Pilots strap a 1.2 kg battery onto the flat top plate of a quadcopter. Something between the two has to stop it sliding when the craft tilts and brakes.

Sizes are in mm from the frame's centre, x forward, y left.

- The plate is at least 36 mm wide from x -39 to 38, and narrows behind that to 32 mm at x -77.
- Under the battery it has three pairs of windows, all between y ±3.5 and ±11.2, within x -63.8 to -41.2, -31.5 to -4.6 and 4.6 to 27.2. Further windows begin at (35, ±3.7) and (-73, ±3.4). Their ends slope, and the plate's drawing gives the corners.
- Flush screws with 6 mm heads at (±33.75, ±17.5) must stay reachable.
- It stays on the plate when the battery is changed.
- Rain, mud and sun. 500 a year.

Rubber gives the grip, and EPDM stands rain and sun. A moulded pad would need a mould for a flat piece, so I cut it by laser from 1 mm self-adhesive sheet, in the same run that engraves its surface.

The engraving is two sets of grooves at ±45 degrees, 0.25 mm wide, 0.3 mm deep and 2 mm apart. They leave 1.75 mm diamonds with edges across every direction of slide, and give water somewhere to go. Below them 0.7 mm of solid rubber remains.

The pad is about 115 mm long and 35.4 mm wide and stays inside the plate's edge, so the strap does not peel it. Its windows repeat the plate's, and its ends are cut to a vee short of the next ones, so no bare adhesive hangs over an opening to collect dirt. The front corners are cut away, and each side is notched at the rear pair of screws. That leaves about 0.6 mm round the heads, and the plate comes off with the pad still on it.

The model, in FreeCAD:

```python
"""Battery pad. Cut from self-adhesive sheet; crossed grooves leave diamonds that grip the battery."""

import math
import FreeCAD as App
import Part
from FreeCAD import Vector

MID_POST_X = 33.75
CORNER_R = 1
PAD_WINDOWS = [[(-63.8, 11.2), (-57, 3.5), (-46.7, 3.5), (-41.2, 11.2)],
               [(-31.5, 3.5), (-4.6, 3.5), (-10.5, 11.2), (-26, 11.2)],
               [(4.6, 11.2), (10.3, 3.5), (23.3, 3.5), (27.2, 11.2)]]
PAD_T = 1
GRAIN_PITCH, GRAIN_ANGLES, GRAIN_W, GRAIN_DEPTH = 2, (45, -45), 0.25, 0.3
PAD_EDGE = [(33.2, 0, 1), (37.9, 9.8, 1), (27.5, 17.7, 2), (-28.3, 17.7, 2), (-MID_POST_X, 12.5, 3), (-38.7, 16.8, 2),
            (-77.2, 15.6, 1), (-77.2, 12.8, 1), (-64.6, 0, 1)]


def other_side(corners):
    return [(x, -y, *r) for x, y, *r in reversed(corners)]


def whole(half):
    return half + other_side([corner for corner in half if corner[1]])


def pairs(windows):
    return [*windows, *map(other_side, windows)]


def outline(loop):
    """Face within straight edges and round corners."""
    corners = [(*corner, CORNER_R)[:3] for corner in loop]
    points = [Vector(x, y, 0) for x, y, _ in corners]
    arcs = []
    for i, (_, _, r) in enumerate(corners):
        p = points[i]
        to_last = (points[i - 1] - p).normalize()
        to_next = (points[(i + 1) % len(points)] - p).normalize()
        inward = (to_last + to_next).normalize()
        half_angle = to_last.getAngle(to_next) / 2
        setback = r / math.tan(half_angle)
        middle = p + inward * (r / math.sin(half_angle) - r)
        arcs.append((p + to_last * setback, middle, p + to_next * setback))
    edges = []
    for i, arc in enumerate(arcs):
        edges.append(Part.LineSegment(arcs[i - 1][2], arc[0]).toShape())
        edges.append(Part.Arc(*arc).toShape())
    return Part.Face(Part.Wire(edges))


PAD_REACH = max(math.hypot(x, y) for x, y, _ in PAD_EDGE)


def pad_face():
    windows = [outline(window) for window in pairs(PAD_WINDOWS)]
    return outline(whole(PAD_EDGE)).cut(windows).Faces[0]


def grain_lines(angle):
    """One set of parallel grooves."""
    count = int(PAD_REACH / GRAIN_PITCH)
    return [Part.makePlane(2 * PAD_REACH, GRAIN_W, Vector(-PAD_REACH, k * GRAIN_PITCH - GRAIN_W / 2, 0))
            .rotated(Vector(0, 0, 0), Vector(0, 0, 1), angle) for k in range(-count, count + 1)]


face = pad_face()
pad = face.extrude(Vector(0, 0, PAD_T - GRAIN_DEPTH))
diamonds = face
for angle in GRAIN_ANGLES:
    diamonds = diamonds.cut(grain_lines(angle))
diamonds = diamonds.translated(Vector(0, 0, PAD_T - GRAIN_DEPTH))
pad = pad.fuse(diamonds.extrude(Vector(0, 0, GRAIN_DEPTH))).removeSplitter()

result = pad
Part.show(result)
```
